- Sits inside a belt idler at the top of a printer's mast and keeps the inner rings of its two bearings apart.
- Datum: the inner side of the first bearing.
- Both bearings are 8 x 19 x 6 mm, with inner rings 11.5 mm in outside diameter. Their outer rings seat against pulley shoulders 13 mm apart.
- A fixed 8 mm pin passes through.
- The pulley's bore between the bearings is 16 mm and turns; the sleeve stands still.
- It carries only side forces from belt tracking and from fitting the bearings.
- Indoors, out of reach, without relubrication.
- Quantity: 300 a year.

If the inner rings could drift together, the balls of one bearing would take the belt's whole side force. A plain tube between them lets both bearings share it. It is 13 mm long, the same as the distance between the pulley's shoulders, so both rings line up with their outer rings.

The outside is 11 mm: it bears on the 11.5 mm inner rings without touching seals or outer rings, and clears the turning bore by 2.5 mm all round. An 8.1 mm bore slides over the pin and leaves a 1.45 mm wall.

Turning from 303 stainless bar suits it, because the bar cuts freely, needs no coating that would change the length, and will not rust where nobody looks. Facing and parting set the one dimension that matters.

The model, in CadQuery:

```python
"""Idler sleeve. Keeps the two inner rings apart"""

import cadquery as cq

PULLEY_FLANGE = 1.5
LIFT_BELT_W = 20
IDLER_BEARING = (8, 11.5, 19, 6)  # 698
IDLER_W = LIFT_BELT_W + 2 + 2 * PULLEY_FLANGE
IDLER_SPACER = (11, 8.1, 1.5)
IDLER_SLEEVE_L = IDLER_W - 2 * IDLER_BEARING[3]

outside, bore, _ = IDLER_SPACER
sleeve = (
    cq.Workplane("XY")
    .circle(outside / 2)
    .circle(bore / 2)
    .extrude(IDLER_SLEEVE_L)
)

result = sleeve
```
